- Insulates two layers of coil heads from each other at each end of a stator.
- Lower layer: six heads out to radius 86.5, ending 19 beyond the stack. Their sides stand at 22.5° and 37.5° in every 60°.
- Upper layer: starts at 19.5. Its coils' sides rise through the lower layer in pairs, 7.5° either side of 0°, 60° and so on. Each is about 10.3 wide and reaches radius 78.15.
- At one end, twelve sleeved wires 4.5 thick rise at radius 80.5, 27.1° either side of the same directions. They lead to a ring of links that lies on the part, from radius 78.15 to 86.5.
- A rotor 117 across is pushed through the middle.
- 750 V, 150 °C, fixed by resin. 6,000 a year.

The layers are 0.5 apart, so the part is a flat ring of 0.35 class 155 polyester laminate, cut in one stroke of a steel rule.

It is 173 across and covers the lower heads to their outer edge. Six notches, 34 wide and reaching 78 from the axis, let the paired sides of the upper coils rise. Between them, six tongues reach inward over the lower coils' sides, where the upper heads cross. The tongues end on a hexagon 120 across flats, outside the rotor's path. Inner corners have a radius of 2 so that the film doesn't tear when the upper coils are wound past them.

Twelve 5 mm holes pass the sleeved wires and leave about 3 of film between neighbours. Only one end needs them, but one pattern for both ends saves a tool and a mix-up.

The model, in OpenSCAD:

```openscad
// Tier separator. It lies on the short (lower) coils' heads, under the long (upper) coils' heads and the links.
//
// z = 0 is its underside, 19 beyond the stack; z points away from the stack.

$fn = 96;

SLOTS = 24;
SLOT_PITCH = 360 / SLOTS;
LINER_T = 0.35;
COIL_SPAN = 3 * SLOT_PITCH;
COIL_OUTER = 86.5;
// film between the tiers, notched for the long coils' sides
TIER_BORE = 120;
TIER_NOTCH = 78;
TIER_NOTCH_W = 34;
TIER_NOTCH_R = 2;
SHORT_LEG_W = 8.5;
// the short coils' sleeved ends pass through the film to the links
TAIL_D = 4.5;
TAIL_R = 80.5;
TAIL_HOLE = 5;

TAIL_ANGLE = COIL_SPAN / 2 + asin((SHORT_LEG_W + TAIL_D) / 2 / TAIL_R);

module notched_bore() {
    circle(r = TIER_BORE / 2 / cos(30), $fn = 6);
    for (a = [0:60:300])
        rotate(a)
            translate([0, -TIER_NOTCH_W / 2])
                square([TIER_NOTCH, TIER_NOTCH_W]);
}

// rounds the inner corners, then the outer ones
module rounded(r) {
    offset(r = r) offset(delta = -r)
        offset(r = -r) offset(delta = r)
            children();
}

module tail_holes() {
    for (a = [0:60:300], side = [-1, 1])
        rotate(a + side * TAIL_ANGLE)
            translate([TAIL_R, 0])
                circle(d = TAIL_HOLE);
}

linear_extrude(height = LINER_T)
    difference() {
        circle(r = COIL_OUTER, $fn = 360);
        rounded(TIER_NOTCH_R) notched_bore();
        tail_holes();
    }
```
